This small gear and its shaft let a knob turn the ring of a projection screen. The ring has 261 teeth of module 1.5 and 20 degrees, in aluminium. Heights are from the ring's face; its teeth lie between −14 and −9.2. The gear's axis is 206.25 from the ring's centre.

The shaft runs in two reamed 6 mm holes in aluminium: one in the housing, from −15 down to −22, the other in a cover from −2.5 to 0. Between them is a pocket of 25 diameter. The knob has a 6 mm bore, sits between 0.3 and 22, and has an M4 set screw at height 15. By hand it can put 0.5 Nm on the shaft. It should turn lightly, without lifting or dropping. 150 a year, used indoors.

The centre distance settles the teeth: 2 × 206.25/1.5 − 261 = 14. The tip diameter is 24, which leaves 0.5 round it in the pocket. One turn of the knob moves the ring 14/261 of a turn, about 19 degrees.

Gear and shaft are one piece of free-cutting brass, turned and hobbed. At 0.5 Nm the tooth force is 0.5/0.0105 = 48 N. Over 4.8 mm of shared width that bends the tooth with about 24 MPa, which is little for brass. The teeth are 0.1 thinner than nominal, for backlash.

The journals are 5.96. The gear starts at −14.9, and a 10 mm shoulder above it ends at −2.6, so the shaft has 0.1 of play at each end. On top it runs to 21, inside the knob, with a flat from 12 to 18 for the set screw.

The part in FreeCAD (millimetres):

```python
"""Pinion."""

import FreeCAD as App
import Part
from FreeCAD import Vector
from math import atan, cos, degrees, radians, sin, sqrt

RUN = 0.04

TRACK_TOP = -3
TRACK_W = 6.2
PINION_TEETH = 14
MODULE = 1.5
BACKLASH = 0.1
COLLAR_Z = -22
POCKET_Z = -15
LID_T = 2.5
PINION_Z = POCKET_Z + 0.1, TRACK_TOP - TRACK_W
STUD_D = 6
RING_KNOB_SCREW_Z = 15


def rod(d, low, high):
    """A round along z."""
    return Part.makeCylinder(d / 2, high - low, Vector(0, 0, low))


def spur(teeth, z):
    """An involute gear of 20 degrees."""
    pitch = MODULE * teeth / 2
    base, root, tip = pitch * cos(radians(20)), pitch - 1.25 * MODULE, pitch + MODULE

    def roll(r):
        t = sqrt(max(r * r / base**2 - 1, 0))
        return t - atan(t)

    def half(r):
        return 90 / teeth + degrees(roll(pitch) - roll(r) - BACKLASH / 2 / pitch)

    radii = (root, base, (base + pitch) / 2, pitch, (pitch + tip) / 2, tip)
    flank = [(r, -half(r)) for r in radii] + [(r, half(r)) for r in reversed(radii)]
    outline = [
        Vector(r * cos(radians(a + 360 * k / teeth)), r * sin(radians(a + 360 * k / teeth)), z[0])
        for k in range(teeth)
        for r, a in flank
    ]
    face = Part.Face(Part.makePolygon(outline + outline[:1]))
    return face.extrude(Vector(0, 0, z[1] - z[0]))


shaft = rod(STUD_D - RUN, COLLAR_Z + 0.5, 21)
shaft = shaft.makeChamfer(0.3, [e for e in shaft.Edges if isinstance(e.Curve, Part.Circle)])
collar = rod(10, PINION_Z[1], -LID_T - 0.1)
flat = Part.makeBox(5, 10, 6, Vector(STUD_D / 2 - 0.6, -5, RING_KNOB_SCREW_Z - 3))

result = shaft.fuse(spur(PINION_TEETH, PINION_Z)).fuse(collar).cut(flat).removeSplitter()
Part.show(result)
```
